Job: bearing for a track pod that rocks ±20° on a fixed stub as the ground changes. Two sit in each pod's hub, one at each end; four pods make 320 a year.

- Hub: steel, 268 mm long, bored 72 mm for a depth of 50 mm at each end.
- Stub: steel journal, 59.8 mm across.
- Thrust faces: a ring at one end and a cap at the other, 276.3 mm apart. The pod must float by 0.3 mm between them.
- Dirt seal: an O-ring of 78 × 5 mm lies round the bush, in the gap between hub and thrust face.

The worst shock is 15 kN on the pod, of which 10.6 kN falls on the outer bush. Grease comes through the hub, between the bushes. Mud and water are always near. It must stay put in the hub.

Slow rocking under shock, with grease and some dirt, suits a bronze bush better than rolling bearings, which would dent. Phosphor bronze is turned from bar.

The flange takes the side thrust. The thrust faces leave 276.3 - 268 - 0.3 = 8 mm for two flanges, so each is 4 mm thick. It is 78 mm across, so that the O-ring sits on its rim.

The body is 72.09 mm in a 72 mm bore, a press fit that keeps it from turning. It is 48 mm long, so it never bottoms in the 50 mm seat and the flange always seats on the hub. The bore is turned to 60 mm; pressing closes it a little, and the 59.8 mm journal leaves room for that and for grease.

Over 52 mm of length the pressure is 10,600 / (60 × 52) = 3.4 MPa, which is light for bronze. Chamfers of 0.8 mm lead in bush and stub.

The part in OpenSCAD (millimetres):

```openscad
// Pivot bush.

$fn = 180;

LEAD_IN = 0.8;
STUB_D = 60;
BUSH_D = 72;
BUSH_LENGTH = 50;
BUSH_FLANGE = [78, 4];

// Half section of a turned piece from [diameter, z] corners; a third number chamfers that corner.
module section(points) {
    n = len(points);
    spots = [for (p = points) [p[0] / 2, p[1]]];
    polygon([
        for (k = [0 : n - 1])
            let (spot = spots[k], near = [spots[(k + n - 1) % n], spots[(k + 1) % n]])
                each (len(points[k]) > 2
                    ? [for (other = near) spot + (other - spot) / norm(other - spot) * points[k][2]]
                    : [spot])
    ]);
}

flange = BUSH_FLANGE[0];
thick = BUSH_FLANGE[1];
running = STUB_D;
pressed = BUSH_D + 0.09;

rotate_extrude()
    section([
        [running, 2 - BUSH_LENGTH, LEAD_IN],
        [pressed, 2 - BUSH_LENGTH, LEAD_IN],
        [pressed, 0],
        [flange, 0],
        [flange, thick],
        [running, thick, LEAD_IN]
    ]);
```
